At each end of a machine's long travel, a rubber buffer stops the moving saddle, and this bracket holds the buffer. It stands on a 60 mm wide aluminium beam with a 10 mm T-slot along the middle of its top; measured from that slot's centreline and the beam's top, the buffer's mounting face must lie 30 mm toward the saddle and its axis 42 mm up. The buffer is 25 mm across and 60 mm long with an M8 stud 14 mm long, the drive can push the saddle against it with 1,180 N, and we need 20 brackets a year.

A push of 1,180 N at 42 mm height tries to tip the bracket backwards, so bending decides the thickness. I use an angle of 6 mm S235, laser-cut and bent once, 85 mm wide and 72 mm high. Its foot reaches 18 mm behind the slot, which gives the two M8 screws a lever against tipping. The worst section is the foot at the screw holes: 1,180 × 39 = 46 N m on the 67 mm of width left beside two 9 mm holes gives 114 MPa, about half of yield. The upright's outer face is flush with the beam's edge, at the 30 mm asked. The 14 mm stud passes the 6 mm wall and leaves 8 mm for its nut.

CAD program (FreeCAD, mm):

```python
"""Buffer bracket. It stands on a beam's top slot, at y = 0, and faces +y."""

import math
import FreeCAD as App
import Part
from FreeCAD import Vector

PY = Vector(0, 1, 0)
NZ = Vector(0, 0, -1)
BOTH = (-1, 1)
CLEAR = {3: 3.4, 4: 4.5, 5: 5.5, 6: 6.6, 8: 9, 12: 13.5}
BEAM_W = 60
BUFFER_Z = 42
STOP_W = 85
STOP_H = 72
STOP_T = 6


def bore(shape, points, way, d, depth):
    """Holes in a face that looks along way."""
    return shape.cut([Part.makeCylinder(d / 2, depth, Vector(*p), way * -1) for p in points])


def folded(x, back, front, height, t):
    """Section of bent sheet at x: a foot from back to front and an upright, the inside radius is t."""
    y, z = front - 2 * t, 2 * t  # centre of the bend

    def line(a, b):
        return Part.makeLine(Vector(x, *a), Vector(x, *b))

    def bend(r):
        c = r * math.sqrt(0.5)
        return Part.Arc(Vector(x, y, z - r), Vector(x, y + c, z - c), Vector(x, y + r, z)).toShape()

    return Part.Face(Part.Wire([
        line((back, 0), (y, 0)),
        bend(2 * t),
        line((front, z), (front, height)),
        line((front, height), (front - t, height)),
        line((front - t, height), (front - t, z)),
        bend(t),
        line((y, t), (back, t)),
        line((back, t), (back, 0)),
    ]))


section = folded(-STOP_W / 2, -BEAM_W / 2 + 12, BEAM_W / 2, STOP_H, STOP_T)
bracket = section.extrude(Vector(STOP_W, 0, 0))
bracket = bore(bracket, [(s * 26, 0, 0) for s in BOTH], NZ, CLEAR[8], STOP_T)
bracket = bore(bracket, [(0, BEAM_W / 2, BUFFER_Z)], PY, CLEAR[8], STOP_T)

result = bracket
Part.show(result)
```
